Where a landing leg enters a drone's body, water can get in between the frame plate and the belly cover. This part closes that space round the leg's socket.

- The plate and the cover's inner face are parallel and 15 mm apart.
- Datum: where the leg's axis meets the underside of the plate. The socket is a 41 mm cylinder that leans outboard by 19 degrees going down.
- The cover has a slot for it, 48 mm wide fore and aft and 58 mm long, with round ends, centred 11 mm outboard of the datum.
- The part stays with the cover when that is taken off, and must seal again each time.
- The cover is thin plastic and must not be bulged by it.
- Rain, road spray and vibration; no other load.
- Quantity: 200 a year.

The seal must take up tolerance and press only lightly, so it is soft foam rather than moulded rubber. It is cut from self-adhesive sheet, which needs no mould, and is stuck to the cover.

The sheet is 18 mm thick and closes to 15 mm, a squeeze of 17%. That keeps contact on both faces without pushing the thin cover down. The band is 7 mm wide all round.

Its opening is 48 mm wide like the cover's slot, but 62 mm long, with the extra 4 mm at the inboard end. The socket leans, so it stands further inboard at the plate than at the cover. There its edge reaches 21.7 mm inboard of the axis, and the opening reaches 22. A copy of the cover's slot would be pushed aside by the socket.

The part in CadQuery (millimetres):

```python
"""Socket seal. Origin amid the opening, on the face that is stuck to the cover: 9 mm outboard of the datum and, as fitted, 15 mm below it.
z points up to the plate, and y runs across the drone."""

import cadquery as cq

SOCKET_SLOT_W = 48
SOCKET_SLOT_L = 58
SOCKET_SEAL_W = 7
SOCKET_SEAL_L = SOCKET_SLOT_L + 4
SOCKET_SEAL_FREE = 18

result = (
    cq.Workplane("XY")
    .slot2D(SOCKET_SEAL_L + 2 * SOCKET_SEAL_W, SOCKET_SLOT_W + 2 * SOCKET_SEAL_W, 90)
    .slot2D(SOCKET_SEAL_L, SOCKET_SLOT_W, 90)
    .extrude(SOCKET_SEAL_FREE)
)
```
